Four flaps steer a small ducted drone by swinging level into its downward jet. Design one. The datum is its hinge, a 1 mm pin, where it has 0.8 mm of height between the pin's head and a boss; the duct axis stands at (-17.0, 27.1) mm, seen from above.

- Withdrawn, it lies wholly outside the 29 mm radius bore. It swings 19° anticlockwise, and must not touch a guard ring of 18.25 mm radius.
- It moves in a slot 1.2 mm high under a duct wall 0.85 mm thick.
- In a 185 Pa jet it must catch at least 0.05 N.
- A wire leg of 0.6 mm drives it, at (6.07, -4.41) when withdrawn, with about 0.4 N.
- Pegs of 1.6 mm at (3.67, -5.16) and (6.33, 0.18) end the travel.
- Keep clear of 2 × 0.8 mm pillars at (8.9, 41.2) and (-2.9, 1.3), and a 1.6 mm peg at (23.3, 23.5).
- It must slide dry. 800 are needed a year.

Sliding dry in a narrow slot points to acetal, and a flat shape at 800 a year points to laser-cut sheet. At 0.6 mm thick the plate has 0.3 mm free above and below in the slot, and 0.1 mm at the hinge.

The plan is a sickle. Its inner edge follows the bore at 29.15 mm radius, so nothing shows when it is withdrawn. It reaches 40.5 mm from the hinge, which puts the tip at 18.6 mm from the duct axis when fully in, just short of the ring. The outer edge is drawn so that it then still lies just behind the duct wall, and the slot goes on guiding the plate. The part in the jet covers about 260 mm²; with a drag coefficient of 1.2 it catches 185 × 0.00026 × 1.2 = 0.058 N.

A tail 2.4 mm wide carries the link hole and meets each peg with its side. The hinge hole is 1.05 mm and the link hole 0.65 mm, both drilled in a jig because their fit sets the play.

The model, in CadQuery:

```python
"""Flap. A sickle that swings level into the jet, where its outer edge still lies in the slot, with a tail for its link; the origin is its hinge"""

import math
import cadquery as cq

SKIN_T = 0.85
BORE_R = 29
DUCT_R = BORE_R + SKIN_T
PLAY = 0.15  # from the bore to the inner edge, and from the duct wall's outside to the heel when fully in
FLAP_T = 0.6
FLAP_REACH, FLAP_SWING = 40.5, 19
PIVOT_R, PIVOT_AT = 32, -58
PIN_HOLE = 1.05
FLAP_HUB_D = 3.4
TAIL_L, TAIL_W, TAIL_AT = 7.5, 2.4, -36
LINK_HOLE = 0.65


def polar(radius, angle, z=0):
    return cq.Vector(radius * math.cos(math.radians(angle)), radius * math.sin(math.radians(angle)), z)


def turned(point, angle, about=cq.Vector(0, 0, 0)):
    arm = point - about
    return about + polar(arm.Length, math.degrees(math.atan2(arm.y, arm.x)) + angle)


def crossing(centre, radius, other, reach):
    """The point at radius from centre and reach from other, left of the line from centre to other."""
    line = other - centre
    angle = math.acos((radius**2 + line.Length**2 - reach**2) / (2 * radius * line.Length))
    return centre + turned(line.normalized() * radius, math.degrees(angle))


PIVOT = polar(PIVOT_R, PIVOT_AT)
TAIL = polar(TAIL_L, TAIL_AT)  # from the pivot
FLAP_TIP = crossing(cq.Vector(0, 0, 0), BORE_R + PLAY, PIVOT, FLAP_REACH)

heel, back = (
    turned(p, -FLAP_SWING, PIVOT)
    for p in (crossing(cq.Vector(0, 0, 0), DUCT_R + PLAY, PIVOT, FLAP_REACH), polar(DUCT_R + 0.35, PIVOT_AT + 50))
)
throat = polar(BORE_R + PLAY, PIVOT_AT + 9)
inner_mid = (throat + FLAP_TIP).normalized() * (BORE_R + PLAY)
end_mid = PIVOT + (FLAP_TIP + heel - PIVOT * 2).normalized() * FLAP_REACH
root_in = polar(PIVOT_R - 1.3, PIVOT_AT)

sickle = (
    cq.Workplane("XY")
    .moveTo(throat.x, throat.y)
    .threePointArc(inner_mid, FLAP_TIP)
    .threePointArc(end_mid, heel)
    .threePointArc(back, polar(PIVOT_R + 1.3, PIVOT_AT))
    .lineTo(root_in.x, root_in.y)
    .close()
    .extrude(FLAP_T)
    .edges("|Z")
    .edges(">>Y[-1] or >>Y[-2]")
    .fillet(0.6)
    .translate(PIVOT * -1)
)
hub = cq.Workplane("XY").circle(FLAP_HUB_D / 2).extrude(FLAP_T)
tail = (
    cq.Workplane("XY")
    .center(TAIL.x / 2, TAIL.y / 2)
    .slot2D(TAIL_L + TAIL_W, TAIL_W, TAIL_AT)
    .extrude(FLAP_T)
)
holes = (
    cq.Workplane("XY")
    .circle(PIN_HOLE / 2)
    .moveTo(TAIL.x, TAIL.y)
    .circle(LINK_HOLE / 2)
    .extrude(FLAP_T)
)

flap = (
    sickle.union(hub)
    .union(tail)
    .edges("|Z")
    .edges(cq.selectors.NearestToPointSelector((TAIL_W, 0, FLAP_T / 2)))
    .fillet(0.8)  # root of the tail
    .cut(holes)
)

result = flap
```
